- Ground plate of a tabletop parking lot; carries two barrier gates, two sensors, a display and a circuit board. Ten a year.
- Datum: plate centre, x right, y rear, mm. The booms reach x = ±190; the desk allows 450 x 450. At most 400 g.
- Bought T-nuts enter from below, barrels 4 long. They must stand about 1 proud, to locate what sits on them.
- Barrels 3.6 across, gates: (-117, -41.5), (-72, -53.5), (72, -111.5), (117, -99.5).
- Barrels 3.1 across: sensors (-81.5, -121), (-81.5, -90), (89.5, -69), (89.5, -38); display (35.5, -190), (-35.5, -176); circuit board (-38.5, -59), (10.5, -59), (-38.5, -13), (10.5, -13).
- Room for a 12.6 x 2.5 plug at (±45, -111), (-81.5, -105.5), (89.5, -53.5); a 7.5 x 2.5 plug at (-83.5, -29.5), (83.5, -123.5); two wires at (55, -50).
- Eight feet support it; hands press with 10 N.

The T-nuts settle the thickness: a 4 mm barrel in a 3 mm plate stands 1 mm proud. Plywood suits them, because their prongs bite into it and a routed hole holds the barrel. At 400 mm square it weighs 0.4 x 0.4 x 0.003 m3 x 650 kg/m3 = 312 g, inside the 400 g; a 6 mm plate would weigh 624 g. The 400 mm also leaves 10 mm outside each boom's tip.

Everything is a through hole, so the router drills and cuts the plate in one set-up from one side. The T-nut holes are 3.5 and 3.0 mm, 0.1 mm under their barrels, for a press fit. The larger plug measures 12.85 mm across its corners and passes a 13 mm hole. The smaller one measures 7.9 mm and passes a 10 mm hole, and the two loose wires get the same size.

The part in CadQuery (millimetres):

```python
"""Base."""

import cadquery as cq

BASE_W, BASE_T = 400, 3
ISLAND_HOLE_D, ISLAND_HOLE_X, ISLAND_HOLE_Y = 13, 45, -111
WIRE_HOLE_D, WIRE_HOLE_AT = 10, (55, -50)  # for the two loose wires
M2_BARREL_D = 3.1
M25_BARREL_D = 3.6
BARREL_GRIP = 0.1
M2_NUT_HOLE, M25_NUT_HOLE = (round(d - BARREL_GRIP, 1) for d in (M2_BARREL_D, M25_BARREL_D))
FLANGE_W = 11
STAND_W = 34
STAND_PITCH = 12
LEAD_HOLE_AT = (-11, -18)
BRACKET_W = 21
BRACKET_PITCH = 31
HOUSING_W = 60
HOUSING_PITCH = 14
BOARD_SCREWS = (49, 46)
GATE_X, ENTRY_GATE_Y, EXIT_GATE_Y = 94.5, -47.5, -105.5
ENTRY_SENSOR_AT, EXIT_SENSOR_AT = (-92, -105.5), (100, -53.5)
HOUSING_Y, BOARD_AT = -183, (-14, -36)


def corners(length, width):
    return [(i * length / 2, j * width / 2) for j in (-1, 1) for i in (-1, 1)]


def spot(place, x, y):
    place_x, place_y, facing = place
    return (place_x + facing * x, place_y + facing * y)


# each place is x, y and facing: -1 is turned by 180 degrees
GATES = [(-GATE_X, ENTRY_GATE_Y, -1), (GATE_X, EXIT_GATE_Y, 1)]
BRACKETS = [(*ENTRY_SENSOR_AT, -1), (*EXIT_SENSOR_AT, 1)]
HOUSING = (0, HOUSING_Y, 1)
BOARD = (*BOARD_AT, 1)
STAND_HOLES = corners(STAND_W + FLANGE_W, STAND_PITCH)
HOUSING_HOLES = corners(HOUSING_W + FLANGE_W, HOUSING_PITCH)
BRACKET_HOLES = [(-BRACKET_W / 2, side * BRACKET_PITCH / 2) for side in (-1, 1)]
STAND_BOLTS = [spot(gate, *STAND_HOLES[k]) for gate, used in zip(GATES, [(1, 2), (0, 3)]) for k in used]
HOUSING_BOLTS = [spot(HOUSING, *HOUSING_HOLES[k]) for k in (1, 2)]
SMALL_BOLTS = [
    *(spot(bracket, *hole) for bracket in BRACKETS for hole in BRACKET_HOLES),
    *(spot(BOARD, *hole) for hole in corners(*BOARD_SCREWS)),
]
LEAD_HOLES = [spot(gate, *LEAD_HOLE_AT) for gate in GATES]
SENSOR_WIRE_HOLES = [spot(bracket, -BRACKET_W / 2, 0) for bracket in BRACKETS]
BASE_HOLES = {
    M2_NUT_HOLE: HOUSING_BOLTS + SMALL_BOLTS,
    M25_NUT_HOLE: STAND_BOLTS,
    WIRE_HOLE_D: [WIRE_HOLE_AT, *LEAD_HOLES],
    ISLAND_HOLE_D: [(-ISLAND_HOLE_X, ISLAND_HOLE_Y), (ISLAND_HOLE_X, ISLAND_HOLE_Y), *SENSOR_WIRE_HOLES],
}

base = cq.Workplane("XY").rect(BASE_W, BASE_W).extrude(BASE_T)
for d, places in BASE_HOLES.items():
    base = base.faces(">Z").workplane(origin=(0, 0, BASE_T)).pushPoints(places).hole(d)

result = base
```
